Cables for a robot's wrist run through the hollow reducer that rolls the forearm. They need protection from the reducer's fast inner shaft, and its grease must stay in. Distances are in mm back from the reducer's output face.

- Output: Ø30 through hole, four M4 threads on Ø48. The piece turns with it, ±180°, at up to 307°/s.
- In front of that face, the forearm leaves a room of Ø92.
- Fast parts round the piece: smallest bore Ø32, from 64 to 77 back, at about 2,500 rpm.
- A fixed shaft seal with a 30 mm lip, from 81 to 88 back.
- The fixed gear case ends at 93 back; the cables must be guarded past its edge.
- Cable bundle: Ø14, which must lie loose so that it can twist.
- 300 a year.

The piece is a guard tube and a seal's running surface in one, so it is turned from C45 bar, drilled, ground where the lip runs and blackened. Steel stands up to the rubber lip and allows a thin wall. The lip's track, from 81 to 88 back, is plunge-ground to Ra 0.2 to 0.8 µm, as the spiral that turning leaves would carry grease past the lip.

The tube is Ø30 outside, set by the output's hole and the seal. That leaves 1 mm all round to the fast Ø32 bore. A 2 mm wall gives a 26 mm bore, in which the Ø14 bundle lies loose. Where the wires pass an edge, the bore is chamfered 0.5 mm at the flange and rounded 0.4 mm at the rear.

Below the flange the tube is 96 mm long: it passes the seal and stands 3 mm out of the gear case. The Ø60 flange, 4 mm thick, takes four M4 on Ø48 and closes the grease room at the output face, set on sealant. As the sleeve turns with the slow output, the lip never meets the fast shaft.

The tube's rear end is pushed in through the lip, so it has a smooth taper from Ø27.5 to Ø30 over 3 mm, which ends 5 mm short of the lip's track. A 0.5 mm chamfer would start at Ø29, 1.5 mm too wide for a 30 mm seal, and could cut or fold the lip. The taper leaves a rim of 0.75 mm, too narrow for a chamfer in the bore as well, so both its edges are rounded 0.4 mm.

The part in CadQuery (millimetres):

```python
"""J4 cable sleeve. The tube's rear end is on z = 0, and the reducer's output face at z = 96, under the flange."""

import cadquery as cq

CLEARANCE = {3: 3.4, 4: 4.5, 5: 5.5, 6: 6.6, 8: 9, 10: 11, 12: 13.5, 14: 15.5}  # ISO 273, medium
LEAD = 0.5  # lead-in chamfers

SEALS = {"J1": (60, 75, 8), "J2": (50, 70, 10), "J3": (35, 52, 7), "J4": (30, 40, 7)}  # DIN 3760
J4_SLEEVE_OUTSIDE = [(SEALS["J4"][0], 96), (60, 100)]  # (diameter, z where it ends)
J4_SLEEVE_BORE = 26
J4_SLEEVE_BOLTS = (4, 48, 45, 4)  # count, pitch circle, first angle, size
J4_SLEEVE_TIP = (27.5, 3, 0.4)  # smooth taper that opens the seal's lip: diameter at the rear end, length, and radius on the rim's edges


def make_j4_cable_sleeve():
    tip, taper, rounding = J4_SLEEVE_TIP
    (tube, shoulder), (flange, length) = J4_SLEEVE_OUTSIDE
    count, pitch_circle, first, size = J4_SLEEVE_BOLTS
    r_tube, r_flange, r_bore = tube / 2, flange / 2, J4_SLEEVE_BORE / 2

    sleeve = (
        cq.Workplane("XZ")
        .polyline([
            (tip / 2, 0),
            (r_tube, taper),
            (r_tube, shoulder),
            (r_flange - LEAD, shoulder),
            (r_flange, shoulder + LEAD),
            (r_flange, length - LEAD),
            (r_flange - LEAD, length),
            (r_bore + LEAD, length),
            (r_bore, length - LEAD),
            (r_bore, 0),
        ])
        .close()
        .revolve(360, (0, 0), (0, 1))
        .faces("<Z").edges().fillet(rounding)
    )
    return (
        sleeve.faces(">Z").workplane(origin=(0, 0, length))
        .polarArray(pitch_circle / 2, first, 360, count)
        .hole(CLEARANCE[size])
    )


result = make_j4_cable_sleeve()
```
